We need the intermediate shaft of a gripper's gearbox. It stands upright, takes 0.36 Nm from a worm wheel, and passes it to a spur gear. Heights are over the gripper's base.

The worm wheel with its hub occupies 41.5 to 47.5 mm. Its bore is 4.5 mm with a flat 1.7 mm from the axis, and it must sit at exactly that height to match the worm. Its teeth carry 55 N at 6.5 mm radius. The spur gear has 25 teeth, module 0.5, 20°, shifted by −0.25, and lies 9.5 mm away from 50.4 to 54.8 mm up.

Two 693 bearings (3 × 8 × 4 mm, inner ring 4.6 mm) start at 36.7 and 55.2 mm. The lower one goes on the shaft after the worm wheel. The upper one is already in the gripper's head, which is lowered over the shaft at assembly. Everything runs in grease at up to about 320 rpm; 1,500 a year.

At 9.5 mm centres, the 25-tooth gear calls for 13 teeth on this shaft. I cut them into the shaft itself, since a separate pinion would leave little metal round its bore. A shift of +0.25 avoids undercut and balances the gear's −0.25.

The shaft is 16MnCr5, turned, hobbed, case-hardened and ground. The worm wheel slides on from below to a 4.48 mm seat with a flat, where it is bonded. A 5.3 mm collar stops it at 47.5 mm and so sets its height.

The lower journal is 3.006 mm, a light press in its bearing. The upper is 2.992 mm, so the head slides down over it. A 4.2 mm shoulder stops 0.1 mm short of the upper bearing and can touch only its inner ring.

That upper journal is the thinnest place. With at most 110 N acting 2.1 mm from the shoulder, 110 × 2.1 / 2.63 = 88 MPa, which this steel carries easily.

The part in CadQuery (millimetres):

```python
"""Wheel shaft."""

from math import acos, cos, pi, radians, sin, tan
import cadquery as cq

SEAM = 0.2
LEAD_IN = 0.3
PRESSURE_ANGLE = 20
BACKLASH = 0.04
TIP_CUT = 0.1  # off the tips of the case-hardened teeth, which leaves them 0.34 wide
STAGE_M = 0.5
STAGE_PINION_TEETH = 13
STAGE_SHIFT = 0.25
STAGE_Z = 50.4
STAGE_W = 4.4
WORM_Z = 45.5
B693 = (3, 8, 4, 4.6)
BEARING_FIT = 0.006
SLIDE_FIT = 0.008
BOND = 0.02
LOWER_BEARING_Z = 36.7
UPPER_BEARING_Z = 55.2
END_PLAY = 0.1
WHEEL_W = 4
WHEEL_BORE = 4.5
WHEEL_FLAT = 1.7
WHEEL_COLLAR_D, WHEEL_SHOULDER_D = 5.3, 4.2


def polar(radius, turn):
    return radius * cos(turn), radius * sin(turn)


def half_tooth(module, teeth, shift, radius):
    """Half the angle that an involute tooth takes up at that radius."""
    r, angle = module * teeth / 2, radians(PRESSURE_ANGLE)
    roll = acos(min(r * cos(angle) / radius, 1))
    return (pi / 2 + 2 * shift * tan(angle)) / teeth - BACKLASH / 2 / r + tan(angle) - angle - tan(roll) + roll


def flank(module, teeth, shift, foot, tip):
    """Radius and half angle at five places up a tooth's involute, which begins on the base circle at the lowest."""
    start = max(module * teeth / 2 * cos(radians(PRESSURE_ANGLE)), foot)
    return [(q, half_tooth(module, teeth, shift, q)) for q in (start + (tip - start) * f for f in (0, 0.1, 0.35, 0.65, 1))]


def tip_d(module, teeth, shift=0.0):
    return module * (teeth + 2 + 2 * shift)


def gear_outline(workplane, module, teeth, shift=0.0):
    """An involute wheel across its axis, with a tooth on +x."""
    root, step = module * (teeth / 2 - 1.25 + shift), 2 * pi / teeth
    foot = root + 0.3 * module  # the gaps are rounded below it
    places = flank(module, teeth, shift, foot, tip_d(module, teeth, shift) / 2)
    (start, low), (tip, _) = places[0], places[-1]
    outline = workplane.moveTo(*polar(foot, -low))
    for k in range(teeth):
        turn = k * step
        rise = [polar(q, turn - half) for q, half in places]
        fall = [polar(q, turn + half) for q, half in reversed(places)]
        if foot < start:
            outline = outline.lineTo(*rise[0])
        outline = (
            outline.spline(rise[1:], includeCurrent=True)
            .threePointArc(polar(tip, turn), fall[0])
            .spline(fall[1:], includeCurrent=True)
        )
        if foot < start:
            outline = outline.lineTo(*polar(foot, turn + low))
        outline = outline.threePointArc(polar(root, turn + step / 2), polar(foot, turn + step - low))
    return outline.close()


def gear_gaps(module, teeth, shift, z, width):
    """All that lies round a wheel's teeth."""
    disc = cq.Workplane("XY", origin=(0, 0, z)).circle(tip_d(module, teeth, shift))
    return gear_outline(disc, module, teeth, shift).extrude(width)


def turned(profile):
    """A piece about z, from its half section through (radius, z)."""
    return cq.Workplane("XZ").polyline(profile).close().revolve(360, (0, 0, 0), (0, 1, 0))


def drive_flat(flat, z0, z1):
    """What the flat for a bonded wheel takes off a shaft, toward +x."""
    return cq.Workplane("XY", origin=(flat - BOND / 2, 0, z0)).box(2 * flat, 4 * flat, z1 - z0, centered=(False, True, False))


WHEEL_SEAT_Z0, WHEEL_SEAT_Z1 = LOWER_BEARING_Z + B693[2], WORM_Z + WHEEL_W / 2


def wheel_shaft_profile(stock=0.0):
    """Stock is left on the journals and the wheel's seat for grinding."""
    low, high, seat = (B693[0] + BEARING_FIT) / 2 + stock, (B693[0] - SLIDE_FIT) / 2 + stock, (WHEEL_BORE - BOND) / 2 + stock
    tip, collar, shoulder = tip_d(STAGE_M, STAGE_PINION_TEETH, STAGE_SHIFT) / 2 - TIP_CUT, WHEEL_COLLAR_D / 2, WHEEL_SHOULDER_D / 2
    end, teeth, stop, top = LOWER_BEARING_Z + SEAM, STAGE_Z + STAGE_W, UPPER_BEARING_Z - END_PLAY, UPPER_BEARING_Z + B693[2] - SEAM
    return [(0, end), (low - LEAD_IN, end), (low, end + LEAD_IN), (low, WHEEL_SEAT_Z0), (seat - SEAM, WHEEL_SEAT_Z0), (seat, WHEEL_SEAT_Z0 + SEAM),
            (seat, WHEEL_SEAT_Z1), (collar, WHEEL_SEAT_Z1), (collar, STAGE_Z), (tip, STAGE_Z), (tip, teeth - LEAD_IN), (tip - LEAD_IN, teeth),
            (shoulder, teeth), (shoulder, stop), (high, stop), (high, top - LEAD_IN), (high - LEAD_IN, top), (0, top)]


result = (
    turned(wheel_shaft_profile())
    .cut(gear_gaps(STAGE_M, STAGE_PINION_TEETH, STAGE_SHIFT, STAGE_Z, STAGE_W))
    .cut(drive_flat(WHEEL_FLAT, WHEEL_SEAT_Z0, WHEEL_SEAT_Z1))
)
```
